An incubator door is held shut by two spring catches and opens with a plain pull. Design the fixed half of a catch, which stands on the cabinet's face. That face and the middle of the door's slot are the datums.
- Two 3.9 mm tapping screws, 55 mm apart on the upright through the slot's middle.
- The shut door's inner face must be held 10 mm from the cabinet. Its slot is 16 mm wide and 40 mm high.
- Inside the door, a leaf spring's rounded bend, of 3.1 mm radius, rests with its centre 18 mm from the cabinet and 6.4 mm from the slot's middle, towards the hinges. It gives way sideways. When shut, it must be kept slightly spread, so that it draws the door in.
- Opening pulls with up to 28 N on each catch; shutting should take less.
- Ethanol wipes.
- 1200 a year, two per cabinet.

Stop, hook and base can be one moulding, which suits 1200 a year. Glass-filled nylon, PA6-GF30, is stiff enough to keep the hook in place.

A nose, 24 mm wide at its root, reaches 33 mm out from the cabinet. From 17.6 mm its barb steps out 4.5 mm at 45°. The spring's bend would overlap this slope by about 0.3 mm, so it stays spread and pulls the door in; how firmly is to be tested. The outer slope is only 18° to the nose, so shutting takes less force than opening.

At 45° a 28 N pull also brings about 28 N sideways. At the root that is 28 × (19.1 + 7.1) over 24 × 5.2²/6 = 108 mm³, or 7 MPa.

Two posts, 10 mm high from the cabinet, stop the door. They stand 41 mm apart inside, so they land just beyond the ends of the 40 mm slot. The base is 16 x 74 x 3 mm. The mould needs one slide, under the barb.

The model, in CadQuery:

```python
"""Strike. A barbed nose between two posts on which the shut door stands."""

import math

import cadquery as cq

CLEAR = 4.5
DOOR_GAP = 10
STRIKE_PITCH = 55
STRIKE_T = 3
NOSE_W, NOSE_T, NOSE_H, BARB_Z, BARB_H = 24, 4, 33, 17.6, 4.5

plate = (
    cq.Workplane("XY")
    .box(16, 74, STRIKE_T, centered=(True, True, False))
    .edges("|Z")
    .fillet(3)
    .faces(">Z")
    .workplane()
    .pushPoints([(0, -STRIKE_PITCH / 2), (0, STRIKE_PITCH / 2)])
    .hole(CLEAR)
)

posts = (
    cq.Workplane("XY", origin=(0, 0, STRIKE_T))
    .pushPoints([(0, -22), (0, 22)])
    .rect(16, 3)
    .extrude(DOOR_GAP - STRIKE_T, taper=1)
)

x = NOSE_T / 2
nose = (
    cq.Workplane("XZ")
    .polyline([
        (-x - 1.2, STRIKE_T),
        (x, STRIKE_T),
        (x, BARB_Z),
        (x + BARB_H, BARB_Z + BARB_H),
        (x + 1, NOSE_H),
        (x - 0.7, NOSE_H),
        (x - 1, BARB_Z + BARB_H + 1),
        (-x, BARB_Z),
    ])
    .close()
    .extrude(NOSE_W / 2, both=True)
)

# The ends of the nose lean in by 2 degrees
top = NOSE_W / 2 - (NOSE_H - STRIKE_T) * math.tan(math.radians(2))
nose_sides = (
    cq.Workplane("YZ")
    .polyline([
        (-NOSE_W / 2, STRIKE_T),
        (NOSE_W / 2, STRIKE_T),
        (top, NOSE_H),
        (-top, NOSE_H),
    ])
    .close()
    .extrude(8, both=True)
)

result = plate.union(posts).union(nose.intersect(nose_sides))
```
